Design the rail that ties two legs of a barbecue cart together near the ground and carries one end of a slatted shelf. Two are used per cart, 60,000 a year.

Datum: midway between the legs, at the height of their screws. The legs are upright 20 mm tubes with their axes 275 mm to either side. Each takes a single M5 screw, square to the rail, and the rail lies on the tubes' outer faces. Seven slats cross it at 77 mm pitch, the middle one at the datum. Their undersides are 21 mm up, and an M4 screw holds each one, 11 mm inward from the tubes' outer faces.

The shelf's whole 100 N may stand over the middle of one rail. The cart is also pushed about, and the frame must stay square although each leg has only one screw. A wheel turns 4.1 mm outside the tube face at one end, or 3.6 mm when pushed fully inward, below the screw. It lives outdoors.

A flat strip would carry neither the slats nor the racking load, so this is a channel: 1 mm DC01 steel, 42 mm high, pierced and folded in a progressive die and painted black.

The top flange is 21 mm deep and takes the seven slat screws. 100 N at mid-span gives 100 x 550 / 4 = 13.8 N m, about 24 MPa with the middle hole counted.

One screw alone would let each leg swing. The flange therefore ends exactly at the tubes' inner faces, 530 mm apart, and butts against them above the screw. Below it, the 6 mm bottom lip widens to a 12 mm tab for the last 15 mm at each end. The tube's axis lies 11 mm in from the rail's face, so the plain lip would miss the tube's nearest point and the tab meets it.

Beyond the flanges, flat ears run on over the tubes with a 5.5 mm hole each. Being 1 mm thick, they clear the wheel.

The part in CadQuery (millimetres):

```python
"""Lower rail."""

import cadquery as cq

M5_HOLE, M4_HOLE = 5.5, 4.5
TUBE_D = 20
LEG_X, LEG_Y = 275, 155
TUBE_FACE = LEG_Y + TUBE_D / 2
RAIL_T, RAIL_H, RAIL_TOP = 1, 42, 21
RAIL_LIP, RAIL_TAB_H, RAIL_TAB_L = 6, 12, 15  # the lip widens to a tab at each end
RAIL_END = LEG_X + 11
RAIL_FLANGE_END = LEG_X - TUBE_D / 2  # flange and tab butt against each leg, above and below its screw, and keep the cart square
RAIL_EAR_H, RAIL_EAR_R = 37, 3
RAIL_Y = TUBE_FACE + RAIL_T
SLAT_HOLE_Y = 154
LOW_SLATS = [77 * i for i in range(-3, 4)]


def channel(length, width, legs, t):
    """A strip along y whose edges are bent up at a radius of one thickness; legs: their heights at -x and +x."""
    w = width / 2
    return (
        cq.Workplane("XZ")
        .moveTo(-w, legs[0])
        .lineTo(-w, 2 * t)
        .tangentArcPoint((2 * t - w, 0), relative=False)
        .lineTo(w - 2 * t, 0)
        .tangentArcPoint((w, 2 * t), relative=False)
        .lineTo(w, legs[1])
        .lineTo(w - t, legs[1])
        .lineTo(w - t, 2 * t)
        .tangentArcPoint((w - 2 * t, t), relative=False)
        .lineTo(2 * t - w, t)
        .tangentArcPoint((t - w, 2 * t), relative=False)
        .lineTo(t - w, legs[0])
        .close()
        .extrude(length / 2, both=True)
    )


def rail(screw_x):
    """A channel along y with a flat ear at each end; +x is up on the cart, +z inward."""
    lip_cut = (
        cq.Workplane("XY", origin=(-RAIL_H / 2, 0, RAIL_LIP))
        .box(4 * RAIL_T, 2 * (RAIL_FLANGE_END - RAIL_TAB_L), RAIL_TAB_H, centered=(True, True, False))
    )
    ears = (
        cq.Workplane("XY")
        .rect(RAIL_EAR_H, 2 * RAIL_END)
        .extrude(RAIL_T)
        .edges("|Z")
        .fillet(RAIL_EAR_R)
    )
    screw_holes = (
        cq.Workplane("XY")
        .pushPoints([(screw_x, -LEG_X), (screw_x, LEG_X)])
        .circle(M5_HOLE / 2)
        .extrude(RAIL_T)
    )
    return (
        channel(2 * RAIL_FLANGE_END, RAIL_H, (RAIL_TAB_H, RAIL_TOP), RAIL_T)
        .cut(lip_cut)
        .union(ears)
        .cut(screw_holes)
    )


RAIL_SLAT_HOLE = RAIL_Y - SLAT_HOLE_Y

slat_holes = (
    cq.Workplane("YZ", origin=(RAIL_H / 2, 0, 0))
    .pushPoints([(y, RAIL_SLAT_HOLE) for y in LOW_SLATS])
    .circle(M4_HOLE / 2)
    .extrude(-2 * RAIL_T)
)

result = rail(0).cut(slat_holes)
```
